- Needed: the face under a lift carriage that meets the lower end buffer.
- It is welded under a square steel beam, 76.2 mm outside with corners rounded by 4.2. Distances count from the beam's axis.
- The buffer's cap, 30 across, pushes up 46 in front of the axis, with 8.5 kN at most.
- At the end of the stroke a rubber pad also touches. It reaches from 16 in front of the axis to 28 behind it, and is 100 long along the beam.
- Buffer and pad are both centred on the beam's length.
- Few blows in a lifetime, indoors, -10 to 40 °C.
- 300 a year.

The buffer's axis lies 7.9 mm in front of the beam's face, so the plate has to stick out and carry the blow in bending. It covers 65 mm to the front, 4 mm past the cap, and 31 mm to the back, just past the pad. That makes it 96 mm deep.

Along the beam it is 70 mm wide. The cap needs only 30 mm of this; the rest spreads the bending. Counted from where the beam's flat underside ends, the lever is 46 - 33.9 = 12.1 mm. In 6.35 mm plate that gives 8,500 x 12.1 / (70 x 6.35² / 6) = 219 MPa, under the 235 MPa yield of S235. The next thinner plate, 4.76 mm, would reach 389 MPa and bend. A weld that fills the rounded corner shortens the lever further.

The plate is laser-cut with 6 mm corners, welded on, and powder coated with the beam.

CAD program (FreeCAD, mm):

```python
"""Strike plate. Its origin lies on the beam's underside, 17 in front of the beam's axis; y points to the front and z down."""

import FreeCAD as App
import Part
from FreeCAD import Vector

T6 = 6.35
STRIKE_PLATE = (70, 96)

plate = Part.makeBox(STRIKE_PLATE[0], STRIKE_PLATE[1], T6, Vector(-STRIKE_PLATE[0] / 2, -STRIKE_PLATE[1] / 2, 0))
corners = [e for e in plate.Edges if e.BoundBox.ZLength > T6 / 2]
plate = plate.makeFillet(6, corners)

result = plate
Part.show(result)
```
